- Upper part of a small pressure vessel that holds a gas-filled rubber bladder in oil. Heights are from its lower edge.
- At 0 it is welded to a base 87 mm outside and 71 inside.
- A gas stem comes up through the top: 18 mm shank, and a 24 mm shoulder that bears on the inside at 108.
- The stem's 30.5 mm flange has its upper face at 104. Between flange and shell it squeezes the bladder's 28.4 mm bead, which must not pull out sideways.
- Outside, a 30 mm round nut clamps the stem over a 0.8 mm sheet. The stem's thread allows 7 to 11 mm of steel between shoulder and sheet.
- Pressure 206 bar; no yield at 450. The stem pushes outward with about 9 kN; tightening adds 7.
- Outdoors, -20 to 80 °C.
- The shop forges and turns, but can't close a tube hot.
- 4,000 a year.

With no way to close a tube, I forge a cup with a thick top in P355 and turn it all over. Bore, weld edge and stem seat are cut in one chucking, so they run true to each other.

The barrel keeps the base's 8 mm wall: 103 MPa at the bore at 206 bar and 225 at 450, which P355 carries. A shoulder at 39 degrees to the axis leads into the top with large radii, 24 mm outside.

The top is 10 mm thick at the 18.5 mm stem hole. A recess 31 mm across and 2 deep takes the bead, and its wall stops the bead from creeping outward. The stem's shoulder lands on the recess floor over about 166 mm², so 16 kN gives some 96 MPa.

Outside, the crown is faced off to a flat about 31 mm across, just enough for the nut. Powder coat covers the rest.

The model, in OpenSCAD:

```openscad
// Shell. Heights here are from the face of the base's mouth, 42 mm below this part's lower edge.

$fn = 180;

EDGE = 0.3;
SHELL_D = 87;
SHELL_L = 160;
SHOULDER_Z = 134;
SHOULDER_ANGLE = 39;
SHOULDER_R = 24;
WALL = 8;
TOP_R = 24;
TOP_STOCK = 0.5;
GAS_HOLE_D = 18.5;
// thick top, recessed for the bladder's bead
CEILING = 148;
CEILING_R = 10;
RECESS_D = 31;
RECESS_H = 2;
SEAT_R = 0.5;
SEAM_Z = 42;  // square butt at the foot of the barrel, where a tool reaches its root through the mouth

function unit(v) = v / norm(v);

// Points of an arc of this radius that rounds corner p between its neighbours a and b.
function rounded(a, p, b, radius) =
    let (
        u = unit(a - p),
        v = unit(b - p),
        half = acos(u * v) / 2,
        centre = p + unit(u + v) * radius / sin(half),
        from = p + u * radius / tan(half) - centre,
        start = atan2(from.y, from.x),
        sweep = (180 - 2 * half) * (u.x * v.y - u.y * v.x > 0 ? -1 : 1),
        steps = max(4, ceil($fn * abs(sweep) / 360))
    )
    [for (i = [0 : steps])
        let (angle = start + sweep * i / steps)
        centre + radius * [cos(angle), sin(angle)]];

// A half section through [radius, z] corners; a third number rounds that corner.
module profile(corners) {
    n = len(corners);
    xy = [for (c = corners) [c[0], c[1]]];
    polygon([for (i = [0 : n - 1])
        each len(corners[i]) == 3
            ? rounded(xy[(i + n - 1) % n], xy[i], xy[(i + 1) % n], corners[i][2])
            : [xy[i]]]);
}

// Corners of the surface at this depth under the shell's skin, from the barrel to a flat at height top.
function shoulder(depth, top, radius) =
    let (
        r = SHELL_D / 2 - depth,
        high = SHOULDER_Z - depth * tan(SHOULDER_ANGLE / 2)
    )
    [[r, high, SHOULDER_R - depth],
     [r - (top - high) * tan(SHOULDER_ANGLE), top, radius]];

// The inside, up to the chamfered rim of the gas hole.
function shell_inside() =
    let (top = CEILING + RECESS_H)
    [[SHELL_D / 2 - WALL, SEAM_Z],
     each shoulder(WALL, CEILING, CEILING_R),
     [RECESS_D / 2, CEILING, SEAT_R],
     [RECESS_D / 2, top, SEAT_R],
     [GAS_HOLE_D / 2 + EDGE, top],
     [GAS_HOLE_D / 2, top + EDGE]];

module shell() {
    top = SHELL_L + TOP_STOCK;
    skin = shoulder(0, top, TOP_R);
    rotate_extrude()
        difference() {
            profile([
                each shell_inside(),
                [GAS_HOLE_D / 2, top],
                skin[1],
                skin[0],
                [SHELL_D / 2, SEAM_Z]
            ]);
            // the stock above the finished top
            translate([0, SHELL_L])
                square([SHELL_D, 2 * TOP_STOCK]);
        }
}

shell();
```
